Inner half of a toy robot's right thigh; the outer half meets it at z = 0. Hip axis at (0, 0), x back, y up, z toward the pelvis. The thigh swings ±10°.

Hip: a crank's key, 7.4 mm round with flats 6.2 mm apart, reaches from z = 8.7 to 6.1 and must turn with the thigh (32 N·mm). A 4 mm axle runs through. The pelvis's thrust face is at z = 8.85. Its fixed 7.2 mm stalk at (11.5, -5) reaches in to z = 3.7 and carries a link, 6 mm wide about z = 0, which runs down to (11.5, -52).

Knee at (0, -47): a boot tube, 7.57 mm at z = 9.3, between cheeks whose inner faces are at z = ±9.6. A boot rib at x = -2, y = -58 ends the forward stride with 14 N. The cheeks are round about the knee, 16.3 mm across at their inner faces, and stand out to z = ±17.5. The boot's shin ends under the thigh at y = -50.7, and its block behind the knee, which reaches to z = ±10.4, at y = -45.2.

A plug, 4.5 x 5.8 mm, goes out into the pelvis near (-8.6, -1); its wires come up past the knee from the boot's motor.

200,000 a year.

This half has to pass a stalk, a link and two wires, and still be stiff between hip and knee. I make it an injection moulded ABS shell with 1.6 mm walls.

At the hip, a pocket 0.04 mm tighter than the key takes the torque. A boss behind it carries the axle in a 4.12 mm bore. The rear wall and inner face are cut away round the stalk, and a lower window lets the link out. The edges of these openings lean 3.2°, so core and cavity shut off without a side core. The wire slot is 4.8 × 7.2 mm, just over the plug.

At the knee the shell narrows to a tongue, 9.3 mm from the seam, which leaves 0.3 mm to the cheek. Its bore is 0.2 mm over the tube. A tab under the knee meets the boot's rib.

Two screw bosses and a lip along the seam join the halves. A pad, raised 0.7 mm, marks the inner side.

The part in build123d (millimetres):

```python
"""Right thigh inner. Here y counts from the ground: the hip's axis is at (0, 132), the knee's at (0, 85)."""

import math
from functools import cache
from build123d import *

WALL = 1.6
SEAM = 0.1  # each rim stands this far off the middle: screwed halves seat on their bosses and show a shadow line
LIP_IN, LIP_L, LIP_PLAY = 0.9, 0.8, 0.1  # behind that line the lip of one half laps a rebate in the other
UNDER, OVER = -1, 45  # forms and cuts begin under the seam and end over the crown
DRAFT, PIN_DRAFT, SHUT_OFF, CROWN = 1.2, 0.55, 3.2, 0.05
CORNER_R, ROOT_R = WALL / 2, WALL / 4  # inside corners: between two walls, and at the root of a rib or boss
SNUG = 0.2
PIN_PLAY = 0.12  # of a moulded eye on a steel pin
PILOT_D, PILOT_L, CLEAR_D = 1.6, 5.8, 2.4
BOSS_D, WELL_D, TUBE_D, SOCKET_L = 4, 4.8, 7.2, 1  # a boss seats in a socket under each screw well
DOWEL_D = 1.8
DOWEL_L = 2.5
HIP_Z = 132
KNEE_Z = 85
KNEE_R = 8.3
BOOT_SCREWS = [(-32.6, 12, 1.1), (38, 26.5, 1.1), (-3.6, 46.5, -7), (0, KNEE_Z, -9.2)]  # place, and level of the seat; the last one's tube is the knee's pivot
THIGH = [(84, 0, -15.5, 10, 14, 14.6, 4, 2.5), (85.6, 0.6, -16.6, 10.6, 15.1, 15.7, 4.5, 2.7), (96, 4, -17.6, 13, 14.6, 16.2, 4.5, 3), (105, 3, -17.8, 15, 13.34, 16.5, 4.5, 3),
         (115.5, 1, -17.2, 17, 11.87, 14.8, 4.5, 3), (121, 1, -16.6, 16.6, 11.1, 8.7, 4.5, 2.6), (133, 3, -14, 14.5, 9.42, 8.7, 4, 2.4), (138.6, 1.5, -9.8, 9.8, 8.64, 8.7, 3, 2.4),
         (142.3, 0, -3.5, 3.5, 5, 7.5, 1.2, 1.6)]
THIGH_TONGUE, TONGUE_W, THIGH_HEEL = [(-12, 97), (-12, 80), (-5, 76.3), (4, 76.8), (8, 82), (8, 97)], 9.3, 89.4
HIP_WINDOW = [(5.4, 119.8), (22, 119), (22, 138), (5.4, 138)]
KNEE_WINDOW = [(6, 72), (18, 72), (18, 94), (6, 94)]
THIGH_SCREWS = [(-5, 103, -7), (-2, 113, -6)]  # place, and level of the seat as the outer half counts it: the bosses of this half start at z = 7 and 6
THIGH_PAD, THIGH_PAD_STEP = [(-8, 95), (11.5, 95), (12.8, 105), (9, 103), (-8, 103)], 0.7  # raised on the inner side
LINK_W = 6
KNEE_TAB = [(0, 72.8), (3.2, 72.8), (3.2, 77.4), (0, 77.4)]
WIRE_HOLE_AT, WIRE_HOLE = (-8.6, 131), (4.8, 7.2)  # passes the motor's JST PHR-2 plug, 4.5 x 5.8 over its flange
HIP_AXLE_D = 4
HIP_SEAT = 7.7
JOURNAL_D = 7.6
KEY_FLATS = 6.2
KEY_L = 2.6
THIGH_FACE = 8.7


def tan(degrees):
    return math.tan(math.radians(degrees))


def oblong(x0, x1, y0, y1):
    return [(x0, y0), (x1, y0), (x1, y1), (x0, y1)]


def eased(lines, easing):
    """These polylines with each corner eased over that distance, as the poles of chains of parabolas: start, pole, knot, pole, ... end."""
    steps = [sum((line[i + 1] - line[i]).length for line in lines) / len(lines) for i in range(len(lines[0]) - 1)]
    places = [(0, 0)]
    for i, step in enumerate(steps):
        first, last = (min(e / step, 0.5) if 0 < k < len(steps) else 0 for k, e in ((i, easing[i]), (i + 1, easing[i + 1])))
        straight = (1 - first - last) * step > 0.6 or not (first and last)
        places += [(i, first)] * bool(first) + [(i, (first + 1 - last) / 2), (i, 1 - last)] if straight else [(i, first / (first + last))]
        places += [(i, 1)] * bool(last)
    return [[line[i] + (line[i + 1] - line[i]) * t for i, t in places] for line in lines]


def inset_net(net, inset):
    """The net of a form, moved inward, and carried on under the seam."""
    normals = {(i, j): (net[i + 1][j + 1] - net[i][j]).cross(net[i + 1][j] - net[i][j + 1]).normalized() for i in range(len(net) - 1) for j in range(len(net[0]) - 1)}
    rows = []
    for i, row in enumerate(net):
        moved = []
        for j, point in enumerate(row):
            near = [normals[k] for k in ((i, j), (i - 1, j), (i, j - 1), (i - 1, j - 1)) if k in normals]
            way = sum(near, Vector()).normalized()
            moved.append(point - way * (inset * len(near) / sum(way.dot(n) for n in near)))
        for end, beside in ((0, 1), (-1, -2)):
            run = row[end] - row[beside]
            moved[end] = moved[beside] + run * ((UNDER - moved[beside].Z) / run.Z)
        rows.append(moved)
    return rows


def form(rows, corners, inset=0.0, ends=None):
    """Half of a sculpted body, lofted up y through rows (height, easing, [(x, z), ...] from seam to seam); corners eases the corners of each row.
    inset gives the room inside it; ends: how far its two drafted end faces move in, if not by the inset."""
    net, easing = inset_net([[Vector(x, y, z) for x, z in points] for y, _, points in rows], inset), [row[1] for row in rows]
    for way, level, step in zip((1, -1), (rows[0][0], rows[-1][0]), ends or (inset, inset)):
        def height(p):
            return way * (p.Y - level) - step - p.Z * tan(DRAFT)
        kept = next(i for i in range(1, len(net)) if min(map(height, net[i])) > 0.5)
        edge = []
        for line in zip(*net):
            a, b = next((a, b) for a, b in zip(line, line[1:]) if height(b) > 0)
            edge.append(a + (b - a) * (height(a) / (height(a) - height(b))))
        net, easing = [edge, *net[kept:]][::-1], [0, *easing[kept:]][::-1]
    lines = eased(list(zip(*eased(net, [0, *corners, 0]))), easing)
    patches = [Face.make_bezier_surface([line[j:j + 3] for line in lines[i:i + 3]]) for i in range(0, len(lines) - 1, 2) for j in range(0, len(lines[0]) - 1, 2)]
    rims, arches = ([[Edge.make_bezier(*poles[k:k + 3]) for k in range(0, len(poles) - 1, 2)] for poles in (grid[0], grid[-1])] for grid in (lines, list(zip(*lines))))
    chords = [Edge.make_line(lines[0][k], lines[-1][k]) for k in (0, -1)]
    return Solid(Shell([*patches, Face(Wire(rims[0] + rims[1] + chords)), *(Face(Wire([*arch, chord])) for arch, chord in zip(arches, chords))])).fix()


def limb(rows, inset=0.0, ends=None, easing=1.2):
    """A form with a flat side and bevelled corners, from rows (height, easing, front, back, half width, bevel along, bevel across)."""
    return form([(y, e, [(a, 0), (a + (w - c) * CROWN, w - c), (a + b, w), (z - b, w), (z - (w - c) * CROWN, w - c), (z, 0)]) for y, e, a, z, w, b, c in rows], [easing] * 4, inset, ends)


def ring(points, z, grow=0.0, radius=0.0, slope=0.0):
    """An outline at level z (plus slope x y), grown all round, with round corners."""
    corners = [Vector(*p) for p in points]
    hand = math.copysign(1, sum(a.cross(b).Z for a, b in zip(corners, corners[1:] + corners[:1])))
    ways = [(b - a).normalized() for a, b in zip(corners, corners[1:] + corners[:1])]
    outs = [Vector(w.Y, -w.X) * hand for w in ways]
    corners = [c + (outs[i - 1] + outs[i]) * (grow / (1 + outs[i - 1].dot(outs[i]))) for i, c in enumerate(corners)]
    corners = [Vector(c.X, c.Y, z + slope * c.Y) for c in corners]
    if not radius:
        return Wire.make_polygon(corners)
    arcs = []
    for before, corner, after in zip(corners[-1:] + corners, corners, corners[1:] + corners[:1]):
        a, b = (before - corner).normalized(), (after - corner).normalized()
        half = math.radians(a.get_angle(b)) / 2
        reach = min(radius / math.tan(half), 0.45 * (before - corner).length, 0.45 * (after - corner).length)
        arcs.append(Edge.make_three_point_arc(corner + a * reach, corner + (a + b).normalized() * (reach * (1 - math.sin(half)) / math.cos(half)), corner + b * reach))
    return Wire([edge for arc, onward in zip(arcs, arcs[1:] + arcs[:1]) for edge in (arc, Edge.make_line(arc @ 1, onward @ 0))])


def pad(points, z0, z1, grow=0.0, radius=0.0, bevel=0.0, draft=DRAFT, slope=0.0, true_at=None):
    """An outline raised from z0 to z1, narrowing by the draft; it has its drawn size at true_at (z0 if not given). bevel breaks the far edge."""
    def level(z, less=0.0):
        run = (z - (z0 if true_at is None else true_at)) * math.copysign(1, z1 - z0)
        return ring(points, z, grow - less - run * tan(draft), radius, slope)
    return Solid.make_loft([level(z0), level(z1 - math.copysign(bevel, z1 - z0)), level(z1, bevel)] if bevel else [level(z0), level(z1)], ruled=True)


def turned(profile, at=(0, 0, 0), axis=(0, 0, 1)):
    """A profile of (radius, height) revolved about an axis."""
    plane = Plane(at, x_dir=(0.8, 0.6, 0) if axis == (0, 0, 1) else (0, 0, -1), z_dir=axis)
    return plane * Solid.revolve(Face(Wire.make_polygon([(r, 0, h) for r, h in profile])), 360, Axis.Z)


def post(at, d, z0, z1, draft=PIN_DRAFT):
    """A round boss or well, d across at z0, that widens toward z1."""
    return turned([(0, z0), (d / 2, z0), (d / 2 + abs(z1 - z0) * tan(draft), z1), (0, z1)], (*at[:2], 0))


def peg(at, d, z0, z1, draft=PIN_DRAFT, lead=0.0):
    """A round peg or hole, d across at z0, that narrows toward z1, with a lead-in at its tip."""
    r = d / 2 - abs(z1 - z0) * tan(draft)
    return turned([(0, z0), (d / 2, z0), *([(r, z1 - math.copysign(lead, z1 - z0))] if lead else []), (r - lead, z1), (0, z1)], (*at[:2], 0))


def relief(body, *outlines, radius=0.0):
    """What lies of a form within these outlines: a raised panel."""
    return [solid for outline in outlines for solid in (body & pad(outline, UNDER - 1, 30, radius=radius, true_at=15)).solids()]


def trim_to_seam(level=SEAM):
    add(Solid.make_box(400, 600, 50, Plane((-200, -200, level - 50))), mode=Mode.SUBTRACT)


def lip(forms, rebate, within=None):
    """The lip along a seam, or the rebate that takes it. forms(inset): the bodies that make that wall; within: an outline that limits it"""
    play = LIP_PLAY * rebate
    outer, inner = (Sketch() + [body.faces().sort_by(Axis.Z)[0] for body in forms(inset)] for inset in (LIP_IN - play, WALL + 0.3 + play))
    band = (outer - inner) & Face(ring(within, UNDER, play)) if within else outer - inner
    low, high = (-0.5, LIP_L + LIP_PLAY) if rebate else (-LIP_L, 0.5)
    return [Solid.extrude(Pos(0, 0, low - UNDER) * face, (0, 0, high - low)) for face in band.faces()]


def cut(*solids):
    add(list(solids), mode=Mode.SUBTRACT)


def coved(pocket, way=(0, 0, 1), radius=CORNER_R):
    """A pocket or room, rounded where its sides meet the face that ends it that way."""
    end = pocket.faces().sort_by(Axis((0, 0, 0), way))[-1]
    return pocket.fillet(radius, [edge for edge in end.edges() if abs(edge.center().Z - UNDER) > 0.01])


def rooted(room, *bosses, radius=ROOT_R):
    """Bosses or ribs in a room, each rounded where it stands on the wall."""
    cut(*bosses)
    fillet(room.edges(Select.NEW), radius)


def skin_fixings(screws, wells, dowels=(), pins=False):
    """What stands beyond the seam, and the wells that are sunk from outside."""
    beyond = [post(s, TUBE_D, s[2] - SOCKET_L, 1) for s in screws if s[2] - SOCKET_L < SEAM] if wells else [post(s, BOSS_D, -s[2], 1) for s in screws if -s[2] < SEAM]
    beyond += [dowel(at) for at in dowels if pins]
    if beyond:
        add(beyond)
    if wells and screws:
        cut(*(post(s, WELL_D, s[2] + WALL, OVER) for s in screws))


def screw_boss(screw, wells):
    """The tube round a screw's well, or the boss that takes its thread."""
    return post(screw, TUBE_D, screw[2] - SOCKET_L, OVER) if wells else post(screw, BOSS_D, -screw[2], OVER)


def screw_holes(screws, wells):
    return [socket(s) if wells else pilot(s, -s[2]) for s in screws]


def free_fixings(room, screws, wells):
    """Bosses that stand clear of the side walls: rounded at their roots, with their holes."""
    rooted(room, *(screw_boss(s, wells) for s in screws))
    add(screw_holes(screws, wells))


def pilot(at, mouth, way=1):
    """The hole that a screw cuts its thread in."""
    return peg(at, PILOT_D, mouth - way * 0.4, mouth + way * PILOT_L)


def dowel(at):
    return peg(at, DOWEL_D, 1, -DOWEL_L, lead=0.3)


def socket(screw):
    x, y, seat = screw
    r = BOSS_D / 2 + 0.12
    return turned([(0, seat - SOCKET_L - 0.4), (r + 0.1, seat - SOCKET_L - 0.4), (r, seat), (CLEAR_D / 2, seat), (CLEAR_D / 2, seat + WALL + 0.3), (0, seat + WALL + 0.3)], (x, y, 0))


@cache
def hollowed(skin, room):
    with BuildPart() as part:
        add(skin, clean=False)
        cut(room)
    return part.part


KNEE, HIP = (0, KNEE_Z), (0, HIP_Z)


def thigh(inner, inset=0.0):
    return limb([(y, e, a, z, wi if inner else wo, b, c) for y, e, a, z, wo, wi, b, c in THIGH], inset)


def thigh_lip(rebate):
    return lip(lambda inset: [thigh(False, inset)], rebate, oblong(-25, 25, 98, 150))


def hip_key(z0, z1, grow=0.0, lead=0.0):
    """The end of a hip crank's journal, with its two flats; about the hip's axis"""
    return peg((0, 0), JOURNAL_D - 0.2 + 2 * grow, z0, z1, 0, lead) & pad(oblong(-KEY_FLATS / 2, KEY_FLATS / 2, -6, 6), z0, z1, grow, bevel=lead, draft=0)


def wire_hole(z0, z1):
    (x, y), (width, height) = WIRE_HOLE_AT, WIRE_HOLE
    return pad(oblong(x - width / 2, x + width / 2, y - height / 2, y + height / 2), z0, z1, radius=1, draft=PIN_DRAFT, true_at=z1)


def window(outline, z):
    """An opening in a side wall, from the seam up to z. Its edges lean, so that the core shuts off on the cavity."""
    return pad(outline, UNDER, z, draft=SHUT_OFF, true_at=1.5)


def clip_seat(z0, grow=0.0):
    """The recess for the hip axle's head or clip, long enough to push the clip on from below"""
    return pad(oblong(-3.9, 3.9, HIP_Z - 8.4, HIP_Z + 3.9), z0, 14, grow, 3.4 + grow, draft=-DRAFT)


@cache
def thigh_skin(inner):
    with BuildPart() as skin:
        add(thigh(inner))
        if inner:
            add(relief(thigh(True, -THIGH_PAD_STEP), THIGH_PAD, radius=1))
        cut(pad(oblong(4, 25, 70, THIGH_HEEL), UNDER - 1, 20, draft=-DRAFT), coved(post(KNEE, 2 * KNEE_R + 1.2, TONGUE_W, OVER, DRAFT), (0, 0, -1)))
        add([pad(THIGH_TONGUE, UNDER, TONGUE_W, radius=3), pad(KNEE_TAB, UNDER, TONGUE_W - 0.6, draft=PIN_DRAFT)])
        trim_to_seam()
        if inner:  # the hip crank's key is pressed into this pocket
            cut(Pos(*HIP) * hip_key(THIGH_FACE - KEY_L, 12, -0.02))
            add(thigh_lip(False))
        else:
            cut(coved(clip_seat(HIP_SEAT), (0, 0, -1), ROOT_R))
        skin_fixings(THIGH_SCREWS, not inner)
    return skin.part


@cache
def thigh_room(inner):
    knee_bore = TUBE_D + SNUG + 2 * tan(PIN_DRAFT) * (SOCKET_L - BOOT_SCREWS[-1][2] + (TONGUE_W if inner else WALL - TONGUE_W))
    with BuildPart() as room:
        add(coved(thigh(inner, WALL), (0, -1, 0)))
        rooted(room, post(KNEE, 2 * (KNEE_R + WALL) + 1.2, TONGUE_W - WALL, OVER, DRAFT))
        cut(pad(oblong(2.4, 25, 70, THIGH_HEEL + WALL), UNDER - 1, 20, draft=-DRAFT))
        add(coved(pad(THIGH_TONGUE, UNDER, TONGUE_W - WALL, -WALL, 1.5)))
        # Each half has a bearing on the hip axle
        if inner:
            rooted(room, post(HIP, JOURNAL_D + 2.8, THIGH_FACE - KEY_L - WALL, OVER))
            add(wire_hole(2, 12))
        else:
            rooted(room, clip_seat(HIP_SEAT - WALL, WALL), post(HIP, HIP_AXLE_D + 3.2, 3.6, OVER))
        add(peg(HIP, HIP_AXLE_D + PIN_PLAY, 2, HIP_SEAT + 0.5, 0))
        add([window(HIP_WINDOW, 14 if inner else LINK_W / 2 + 0.5), window(KNEE_WINDOW, LINK_W / 2 + 0.4), peg(KNEE, knee_bore, 5, 10.5, 0)])
        add(window(oblong(-11, -4.5, 72, 81), 3))  # way for the motor's leads
        free_fixings(room, THIGH_SCREWS, not inner)
        if not inner:
            add(thigh_lip(True))
    return room.part


skin = thigh_skin(True)
room = thigh_room(True)
mirrored = None

result = hollowed(skin, room).mirror(mirrored) if mirrored else hollowed(skin, room)
```
